Brittle magnets are glued round the rotor of a servo motor. This part encloses one row of them and must keep a magnet in place if it cracks or its glue lets go. There are two rows to a motor, which makes 40,000 parts a year.

- A row has eight magnets, 22.6 mm long and 15.5 mm wide. Their outer faces have a radius of 16 mm, centred 9.7 mm from the shaft axis, so the crowns lie at 25.7 mm.
- The stator's bore has a radius of 26.5 mm. At least 0.3 mm must stay free to run in.
- Each magnet weighs 9 g and pulls outward with about 85 N at 6,000 rpm.
- The stator's slots pass at 1,200 Hz. Their changing field must not heat the part.
- The motor's casing may pass 100 °C.

A metal sleeve would be strong enough, but the slots would drive eddy currents in it at 1,200 Hz. I wind the band from aramid roving wetted with resin, which doesn't conduct.

It is 0.3 mm thick and leaves 0.5 mm to the stator. If all eight magnets came loose at full speed, the tension in the band would be 85 / (2 × sin 22.5°) = 111 N. On a section of 0.3 × 22.6 mm that is 16 MPa, very little for aramid fibre.

Because it is wound taut, the band follows each crown and then runs straight to the next. It bears on the middle 12 mm of every magnet and stays off the sharp outer edges. Winding in place also takes up the small differences in height between magnets, which a finished ring could not. The band is as long as the magnets, so it covers them from end to end.

The model, in OpenSCAD:

```openscad
// Rotor band. Wound taut from crown to crown.

$fn = 360;

CORE_L = 46;
POLES = 8;
ROWS = 2;
ROTOR_R = 22;
MAGNET_T = 3.7;
CROWN_R = 16;
BAND_T = 0.3;
ROW_L = CORE_L / ROWS;
MAGNET_L = ROW_L - 0.4;
CROWN_X = ROTOR_R + MAGNET_T - CROWN_R;

module outline(r) {
    offset(r = r)
        circle(r = CROWN_X, $fn = POLES);
}

module band() {
    linear_extrude(height = MAGNET_L)
        difference() {
            outline(CROWN_R + BAND_T);
            outline(CROWN_R);
        }
}

band();
```
